One side of a robot's aluminium wrist turns in a 50 x 65 x 7 mm ball bearing, and this hollow stub joins the two. Heights count from the wrist's side face: below it is a 51 mm H6 bore, right through a wall 9 mm thick; the bearing lies from 6 to 13 mm above it and must stay on the stub; everything has to end below 19 mm, where a cover's room begins. Motor leads run through the middle, and at assembly so do a ring 43.5 mm across and twelve M4 screws with 7 mm heads on a 36 mm circle. The radial load is about 320 N, the wrist may warm by 50 K, and 300 stubs are used yearly.

The hole comes first: screw heads reach 36 + 7 = 43 mm and the ring 43.5, so the bore is 44. Inside a 50 mm bearing that leaves a 3 mm wall. I turn it in C45, which takes the press fits at that thickness.

The lower 8 mm is 51.07 mm across. At the loose end of the tolerances it still presses by 0.04 mm. Warmed by 50 K, the aluminium grows about 0.03 mm more than the steel, so the joint stays tight.

A 55 mm collar, 6 mm high, stops the stub on the wrist's face and gives the bearing its shoulder. The seat above is 0.01 mm over the bearing's bore. A groove 1.6 mm wide and 48.8 mm across takes a snap ring above the bearing, and leaves 2.4 mm of wall. The stub ends at 18 mm, 1 mm under the limit.

CAD program (FreeCAD, mm):

```python
"""J5 journal."""

import FreeCAD as App
import Part
from FreeCAD import Vector

RACE_PRESS = 0.01                # interference of bearings' inner rings, as a k5 seat gives it

J5_BEARING = (50, 65, 7)
J5_BEARING_Y = 37
WRIST_HALF = 31
JOURNAL_D = 51


def chamfered(*points):
    """A profile whose corners (r, z, chamfer) are broken."""
    out = []
    for before, (r, z, *size), after in zip(points[-1:] + points[:-1], points, points[1:] + points[:1]):
        corner = Vector(r, 0, z)
        if size:
            for p in (before, after):
                out.append(corner + (Vector(p[0], 0, p[1]) - corner).normalize() * size[0])
        else:
            out.append(corner)
    return out


JOURNAL_BORE = 44
JOURNAL_PRESS = 0.07
JOURNAL_R = (J5_BEARING[0] + RACE_PRESS) / 2
JOURNAL_ENDS, JOURNAL_SEAT, CIRCLIP_GROOVE = (-8, 18), J5_BEARING_Y - WRIST_HALF, (48.8, 1.6)   # snap ring SW 50, which has no lugs
CIRCLIP_Z = JOURNAL_SEAT + J5_BEARING[2]
JOURNAL = chamfered(
    (JOURNAL_BORE / 2, JOURNAL_ENDS[0], 1),
    ((JOURNAL_D + JOURNAL_PRESS) / 2, JOURNAL_ENDS[0], 0.5),
    ((JOURNAL_D + JOURNAL_PRESS) / 2, 0),
    (27.5, 0),
    (27.5, JOURNAL_SEAT),
    (JOURNAL_R, JOURNAL_SEAT),
    (JOURNAL_R, CIRCLIP_Z),
    (CIRCLIP_GROOVE[0] / 2, CIRCLIP_Z),
    (CIRCLIP_GROOVE[0] / 2, CIRCLIP_Z + CIRCLIP_GROOVE[1]),
    (JOURNAL_R, CIRCLIP_Z + CIRCLIP_GROOVE[1]),
    (JOURNAL_R, JOURNAL_ENDS[1], 0.5),
    (JOURNAL_BORE / 2, JOURNAL_ENDS[1], 1),
)

section = Part.Face(Part.makePolygon(JOURNAL + JOURNAL[:1]))
result = section.revolve(Vector(0, 0, 0), Vector(0, 0, 1), 360)
Part.show(result)
```
